- Last wheel of a small robot's gear train, fixed to the output shaft; reduction 3.75:1.
- Heights are from the floor.
- Driving pinion: 12 teeth, module 0.5, 20°, profile shift +0.3, axis 14.25 mm away, teeth from 32 to 36.2 mm.
- Shaft: steel, knurled, 3.2 mm across up to a shoulder at 36 mm and 2 mm above it. The gear is pressed on from above and must stop at the shoulder.
- Below: a fixed bearing face at 32.3 mm and a swivelling sleeve up to 32.4 mm, neither of which it may rub while the robot drives on the floor. When the robot is lifted, the turret with the drive wheels hangs on the shaft, and the gear must land on the fixed face and hold it.
- Above: a wheel starts at 38.5 mm and sweeps to within 1.9 mm of the shaft's axis.
- 155 rpm; 16 mN·m running and 70 at stall.
- Greased and enclosed; 200,000 pieces a year.

3.75 times 12 gives 45 teeth, with a shift of -0.3 so that the pair keeps its 14.25 mm. Moulded acetal needs no finishing and, greased, runs quietly on an acetal or steel mate; dry on acetal it would tend to squeak and wear.

At stall a tooth takes 70 / 11.25 = 6.2 N. On a 3 mm face, with a form factor of 0.35, that makes 6.2 / (3 x 0.5 x 0.35) = 12 MPa.

The teeth lie from 32.5 to 35.5 mm, inside the pinion's length and clear of the faces below. The hub, 6 mm across, goes on up to 37.5 mm, 1 mm under the passing wheel.

The bore is stepped. Its lower 3.5 mm measure 3.17 mm and grip the knurl; above that it narrows to 2.2 mm, and this step lands on the shaft's shoulder and sets the depth. The shoulder doesn't hold the shaft against a downward pull, so the grip alone carries the turret, some 0.2 N, when the robot is lifted. A groove 1.4 mm deep in the upper face leaves a 1.6 mm web between hub and rim, so the thick places don't sink and pull the teeth out of round.

The part in FreeCAD (millimetres):

```python
"""Output gear."""

import math
import FreeCAD as App
import Part
from FreeCAD import Vector

DRAFT = 1
LEAD_IN = 0.3
SHAFT_D = 2
RUN_BORE = 2.2
PRESS_BORE = 1.97
OUTPUT_D = 3.2
MODULE, PRESSURE_ANGLE, BACKLASH, SHIFT = 0.5, 20, 0.12, 0.3
OUTPUT_TEETH = 45
FACE = 3
OUTPUT_GEAR_Z = 32.5
OUTPUT_SHOULDER = 36
OUTPUT_HUB_TOP = 37.5


def tan(degrees):
    return math.tan(math.radians(degrees))


def polar(radius, degrees, z):
    return Vector(radius * math.cos(math.radians(degrees)), radius * math.sin(math.radians(degrees)), z)


def tooth_flank(teeth, shift):
    """Root, middle and tip of an involute flank, as (radius, degrees from the tooth's middle)."""
    pitch = MODULE * teeth / 2
    base = pitch * math.cos(math.radians(PRESSURE_ANGLE))
    root, tip = pitch - MODULE * (1.25 - shift), pitch + MODULE * (1 + shift)
    thickness = MODULE * (math.pi / 2 + 2 * shift * tan(PRESSURE_ANGLE)) - BACKLASH / 2

    def involute(radius):
        angle = math.acos(min(1, base / radius))
        return math.tan(angle) - angle

    return [(r, math.degrees(thickness / 2 / pitch + involute(pitch) - involute(r))) for r in (root, (max(root, base) + tip) / 2, tip)]


def spur_teeth(teeth, shift, z0, z1):
    """A spur gear with a tooth on +X."""
    flank, step = tooth_flank(teeth, shift), 360 / teeth
    edges = []
    for k in range(teeth):
        rising, falling = ([polar(r, k * step + side * half, z0) for r, half in flank] for side in (-1, 1))
        following = polar(flank[0][0], (k + 1) * step - flank[0][1], z0)
        edges += [
            Part.Arc(*rising).toShape(),
            Part.LineSegment(rising[2], falling[2]).toShape(),
            Part.Arc(*falling[::-1]).toShape(),
            Part.LineSegment(falling[0], following).toShape(),
        ]
    return Part.Face(Part.Wire(edges)).extrude(Vector(0, 0, z1 - z0))


face = OUTPUT_GEAR_Z + FACE
gear = spur_teeth(OUTPUT_TEETH, -SHIFT, OUTPUT_GEAR_Z, face)

hub_height = OUTPUT_HUB_TOP - face
hub = Part.makeCone(3 + hub_height * tan(DRAFT), 3, hub_height, Vector(0, 0, face))
gear = gear.fuse(hub).removeSplitter()

recess = Part.makeCone(8.8, 9, 1.4, Vector(0, 0, face - 1.4))
recess = recess.cut(Part.makeCone(3.4, 3.2, 1.4, Vector(0, 0, face - 1.4)))
gear = gear.cut(recess)

# A straight hole with a lead-in at its mouth
r = (OUTPUT_D - SHAFT_D + PRESS_BORE) / 2
bore_z = OUTPUT_GEAR_Z + LEAD_IN
gear = gear.cut(Part.makeCone(r + LEAD_IN, r, LEAD_IN, Vector(0, 0, OUTPUT_GEAR_Z)))
gear = gear.cut(Part.makeCylinder(r, OUTPUT_SHOULDER - bore_z, Vector(0, 0, bore_z)))
gear = gear.cut(Part.makeCylinder(RUN_BORE / 2, OUTPUT_HUB_TOP - OUTPUT_SHOULDER, Vector(0, 0, OUTPUT_SHOULDER)))

result = gear.removeSplitter()
Part.show(result)
```
